A single tendon closes all three hinges of a robotic finger, and the springs decide which hinge moves first. The fingertip must go last. The middle hinge's spring reaches 15.3 N mm when closed, so yours has to start above that with the tip straight. Keep it under 35 N mm at the tip's full 90°, for the servo's sake.

It lives in the fingertip's tongue, which is 8.1 mm wide and rounded to 4.3 mm about a 2.5 mm pin, and the tongue needs walls round it. One leg pushes on the fingertip, the other on the link before it. Both bear on flat walls 3 mm behind the pin's axis, with 9.5 mm of length free. The finger winds the spring up as it closes.

Indoor air, some damp hands. 500 a year.

Much torque is wanted from a very small coil, so stress decides the wire. I take nine turns of 0.6 mm wire, 6 mm outside as fitted. That puts the legs against the flat walls, and the coil is only 6.2 mm long in the 8.1 mm tongue.

The rate is 206,000 × 0.6⁴ / (64 × 5.4 × 9) = 8.6 N mm per radian. Fitted with 117° of wind-up it gives 17.5 N mm straight, above the middle hinge's 15.3. At 90° more it gives 31. The program draws the spring as fitted, with its legs in line. It must be coiled 117° short of that, with 8.68 turns at 6.2 mm outside, or it has no torque in a straight finger.

Closed, the wire sees 32 × 31 / (π × 0.6³) = 1460 MPa, and about 1590 with the coil's curvature. I therefore take music wire of 2400 MPa. It would rust under damp hands, so it is phosphated and oiled.

Winding up shrinks the coil, but its inside stays above 4.4 mm, well clear of the pin. The legs are straight and 7.5 mm long.

CAD program (build123d, mm):

```python
"""Tip spring."""

from functools import cache
from build123d import *

COIL_D, COIL_GAP = 6, 0.02  # outside, and between turns
SPRINGS = KNUCKLE_SPRING, JOINT_SPRING, TIP_SPRING = (  # wire, turns, preload in degrees, leg
    (0.5, 9, 95, 9),  # 6.3 N mm straight, 12 closed; a level finger weighs 3.6 N mm on its knuckle
    (0.5, 10, 170, 7.5),  # 10.2 and 15.3
    (0.6, 9, 117, 7.5))  # 17.5 and 31; of music wire, the other two of stainless


def coil_of(spring):
    """A spring's coil: its radius to the middle of the wire, its pitch, and its length between the middles of the end wires."""
    wire, turns, _, _ = spring
    return (COIL_D - wire) / 2, wire + COIL_GAP, turns * (wire + COIL_GAP)


@cache
def return_spring(spring):
    """A torsion spring about x, its legs along z, drawn as fitted in a straight finger, with its preload wound in; the finger winds it tighter."""
    (wire, _, _, leg), (radius, pitch, length) = spring, coil_of(spring)
    with BuildPart() as part:
        with BuildLine() as path:
            add(Location(Plane((-length / 2, 0, 0), x_dir=(0, 1, 0), z_dir=(1, 0, 0))) * Edge.make_helix(pitch, length, radius))
        coil = path.edges()[0]
        with BuildSketch(Plane(coil @ 0, z_dir=coil % 0)):
            Circle(wire / 2)
        sweep(path=coil, is_frenet=True)
        for end, side in zip(part.faces().filter_by(GeomType.PLANE).sort_by(Axis.X), (-1, 1)):
            extrude(end, amount=leg, dir=(0, 0, side))
    return part.part


result = return_spring(TIP_SPRING)
```
